Boards longer than a laser cutter pass through low openings in its front and rear. Each opening needs a door that folds down by 180 degrees and closes with a push. Datum: middle of the hinge line, on the door's outer face; v up.

- Opening 805 wide; the lid's edge is at v 52 and stays put while the door swings.
- Two hinges at u ±246, leaves 5 thick on the outer face, pin 5 in front of it. M4 holes at ±12.5 from each hinge's middle, v 12.5.
- Two rubber pads, 10 in diameter, at u ±302.5, centred 11.5 behind the face, tops at v 1. The shut door rests on them.
- Two snap-in slide latches, cut-out 38 x 22, at u ±371, v 25. Their 12 x 5 bolts run outward, 10.5 behind the face.
- Hand loads only; smoke and dust; 800 a year.

An 802 mm strip only 48 mm high would twist if it were flat. I fold 1.2 mm DC01 into a shallow pan with rims on all four edges. It leaves 1.5 mm at each end of the opening.

The rims differ because their jobs do. The lower one is 18 mm deep, since the pads reach 16.5 mm behind the face. The upper one swings up past the lid. With the pin 5 mm in front, a 9 mm rim has a corner radius of √(49² + 14²) = 51 mm and passes under the lid at 52. An 18 mm rim would need 54 mm and strike it. The end rims are 18 mm deep for the bolts, so their upper corners are cut off at a slant.

Each end rim has a 16 x 6 mm slot for its bolt. The latches snap into laser-cut windows, and the hinge holes are 4.5 mm for M4. Powder coat finishes it.

The model, in CadQuery:

```python
"""Flap. About its hinge line."""

import cadquery as cq

SHEET = 1.2
CLEAR = {3: 3.4, 4: 4.5, 5: 5.5, 6: 6.6, 8: 9}
BAY_LEFT, BAY_RIGHT = 60, 865
BAY_WIDTH = BAY_RIGHT - BAY_LEFT
GAP = 1.5
HINGE_HOLES = 25
HINGE_GAP = 1
FLAP_HEIGHT = 48
FLAP_LIP = 9
FLAP_HINGE_SPAN = 492
FLAP_MID = HINGE_GAP + FLAP_HEIGHT / 2
DOOR_RIM = 18
LATCH_CUTOUT = (22, 38)
LATCH_INSET = 31.5
BOLT_SLOT = (16, 6)
BOLT_DEPTH = 10.5


def pair(span, mid=0):
    return [mid - span / 2, mid + span / 2]


def folded(workplane, low, high, low_rim, high_rim, thick=SHEET):
    """The section of a sheet with both edges folded down. The inside radius is one thickness."""
    bend = 2 * thick
    return (
        workplane.moveTo(low, -low_rim)
        .lineTo(low, -bend)
        .tangentArcPoint((bend, bend))
        .lineTo(high - bend, 0)
        .tangentArcPoint((bend, -bend))
        .lineTo(high, -high_rim)
        .lineTo(high - thick, -high_rim)
        .lineTo(high - thick, -bend)
        .tangentArcPoint((-thick, thick))
        .lineTo(low + bend, -thick)
        .tangentArcPoint((-thick, -thick))
        .lineTo(low + thick, -low_rim)
        .close()
    )


def pan(width, low, high, rim, top_rim, thick=SHEET):
    """A sheet with its face on z = 0 and its four edges folded down; the corners are relieved."""
    half, bend = width / 2, 2 * thick
    long_folds = folded(cq.Workplane("YZ"), low, high, rim, top_rim, thick).extrude(half - bend, both=True)
    end_folds = folded(
        cq.Workplane("XZ", origin=(0, (low + high) / 2, 0)), -half, half, rim, rim, thick
    ).extrude((high - low) / 2 - bend, both=True)
    return long_folds.union(end_folds)


def hinge_holes(span, line, side, mid=0):
    """The holes for one leaf of each of two hinges."""
    return [(u, line + side * HINGE_HOLES / 2) for centre in pair(span, mid) for u in pair(HINGE_HOLES, centre)]


width = BAY_WIDTH - 2 * GAP

# swings clear of the lid
lid_clearance = (
    cq.Workplane("YZ")
    .polyline([(FLAP_HEIGHT, -FLAP_LIP), (FLAP_HEIGHT, -DOOR_RIM), (FLAP_HEIGHT - 8, -DOOR_RIM)])
    .close()
    .extrude(width / 2, both=True)
)
latch_cutouts = (
    cq.Workplane("XY")
    .pushPoints([(u, FLAP_MID) for u in pair(BAY_WIDTH - 2 * LATCH_INSET)])
    .rect(*LATCH_CUTOUT[::-1])
    .extrude(-SHEET)
)
bolt_slots = (
    cq.Workplane("YZ")
    .center(FLAP_MID, -BOLT_DEPTH)
    .rect(*BOLT_SLOT)
    .extrude(width / 2, both=True)
)
hinge_drills = (
    cq.Workplane("XY")
    .pushPoints(hinge_holes(FLAP_HINGE_SPAN, 0, 1))
    .circle(CLEAR[4] / 2)
    .extrude(-SHEET)
)

result = (
    pan(width, HINGE_GAP, HINGE_GAP + FLAP_HEIGHT, DOOR_RIM, FLAP_LIP)
    .cut(lid_clearance)
    .cut(latch_cutouts)
    .cut(bolt_slots)
    .cut(hinge_drills)
)
```
